- Two of these carry a 147 kg drone on its skids and absorb its landings.
- The skids' axes are 1,092 mm apart and 127 mm above the floor. The fitting on each skid leans inward at 16.5° from upright, has a shoulder 28 mm from the skid's axis and above it a 41.8 mm plug that goes into the leg and ends 80 mm from that axis, and takes two M5 screws on one side, 44 and 64 mm from that axis.
- The body's two seats are 107 mm either side of the centre, for a 44.45 mm round section whose axis is 834 mm above the floor. A 5 mm dowel enters each from above.
- A landing at 1.2 m/s brings 106 J, and an uneven one nearly all of it on one piece. No lasting bend is allowed.
- Canisters hang between the legs.
- Outdoors. 300 a year.

This is a spring that happens to be a leg, so I choose by the energy that a material stores before it yields. Hardened 42CrMo4 takes over three times as much as the same tube in 6061. One tube, 44.45 by 3.5 mm, runs from skid to skid with two bends of 100 mm radius. It is bent and drilled soft, then hardened and tempered in a fixture so that the feet stay in place, and powder-coated except for 30 mm at each seat: a coat of about 0.08 mm would make the tube too thick for the seat's 44.49 mm bore. Wax keeps rust off there.

Landing sets the wall. At 900 MPa, the least yield of this steel hardened and tempered, one hoop with a 1.2 mm wall would take 86 J as a plain tube. The dowel hole costs 12% of the section modulus, which would leave 67 J of the 106 J needed. The bends would yield sooner still. They begin 284 mm in from the skids' axes and flatten under load, so their stress would be 4.5 × 284 / 439 = 2.9 times that of the plain tube at the seats, and the hoop would take only about 17 J before they yield. With 2.5 mm they would yield at about 70 J. With the 3.5 mm chosen the bends still yield first, but at about 139 J. Two such hoops weigh 9 kg more than two of 1.2 mm, which makes the drone 156 kg and its landing 112 J; a drop test must prove the hoop, and the lead engineer must count the 9 kg in what the rotors lift. Standing, each foot then carries 383 N, which gives 383 × 439 / 4,278 = 39 MPa at the seats.

The wall leaves a bore of 37.45 mm, too small for the fittings' 41.8 mm plugs. I ask the fittings' designer for plugs of 37.2 mm.

The places to watch are the 5.5 mm dowel hole at each seat, where bending is greatest, and the two bends. The hole lies on the upper side, which landing compresses. The bends flatten under load, which multiplies their stress by about 2.0 even with this wall. The leg screws' holes go through one wall only.

CAD program (CadQuery, mm):

```python
"""Hoop, the landing gear's spring. The origin is on the tube's axis midway between the seats, 834 mm above the floor; z points up."""

from math import cos, radians, sin, tan
import cadquery as cq

SIDES = (-1, 1)
KEEL_BOLT_X = 107
GEAR_D = 44.45
HOOP_WALL = 3.5  # thinner, the bends flatten and yield in a landing; the fittings' plugs must shrink from 41.8 to 37.2 to suit
SKID_X = 546
SKID_Z = 127
HOOP_Z = 834
SPLAY = 16.5
HOOP_BEND_R = 100
TEE_SHOULDER = 28
LEG_SCREW_Z = (44, 64)
HOOP_DOWEL = (5, 14)
CLEAR = {3: 3.4, 4: 4.5, 5: 5.5, 6: 6.6, 8: 9}

LEG_RUN = (HOOP_Z - SKID_Z) / cos(radians(SPLAY))  # from the skid's axis to the hoop's corner
HOOP_HALF = SKID_X - LEG_RUN * sin(radians(SPLAY))
BEND_SETBACK = HOOP_BEND_R * tan(radians(90 - SPLAY) / 2)  # from the hoop's corner to the bend's ends


def leg_point(side, run):
    """A point on a leg's axis, as x and z in the hoop's coordinates."""
    return (side * (SKID_X - run * sin(radians(SPLAY))), SKID_Z - HOOP_Z + run * cos(radians(SPLAY)))


path = (
    cq.Workplane("XZ")
    .moveTo(*leg_point(-1, TEE_SHOULDER))
    .lineTo(*leg_point(-1, LEG_RUN - BEND_SETBACK))
    .tangentArcPoint((-HOOP_HALF + BEND_SETBACK, 0), relative=False)
    .lineTo(HOOP_HALF - BEND_SETBACK, 0)
    .tangentArcPoint(leg_point(1, LEG_RUN - BEND_SETBACK), relative=False)
    .lineTo(*leg_point(1, TEE_SHOULDER))
    .wire()
)

foot_x, foot_z = leg_point(-1, TEE_SHOULDER)
foot = cq.Plane(
    origin=(foot_x, 0, foot_z),
    xDir=(0, 1, 0),
    normal=(sin(radians(SPLAY)), 0, cos(radians(SPLAY))),
)
hoop = cq.Workplane(foot).circle(GEAR_D / 2).circle(GEAR_D / 2 - HOOP_WALL).sweep(path)

# Each hole goes through one wall only, from the tube's axis outwards
leg_holes = (
    cq.Workplane("XZ")
    .pushPoints([leg_point(i, run) for i in SIDES for run in LEG_SCREW_Z])
    .circle(CLEAR[5] / 2)
    .extrude(GEAR_D)
)
keel_holes = (
    cq.Workplane("XY")
    .pushPoints([(i * KEEL_BOLT_X, 0) for i in SIDES])
    .circle(CLEAR[HOOP_DOWEL[0]] / 2)
    .extrude(GEAR_D)
)

result = hoop.cut(leg_holes).cut(keel_holes)
```
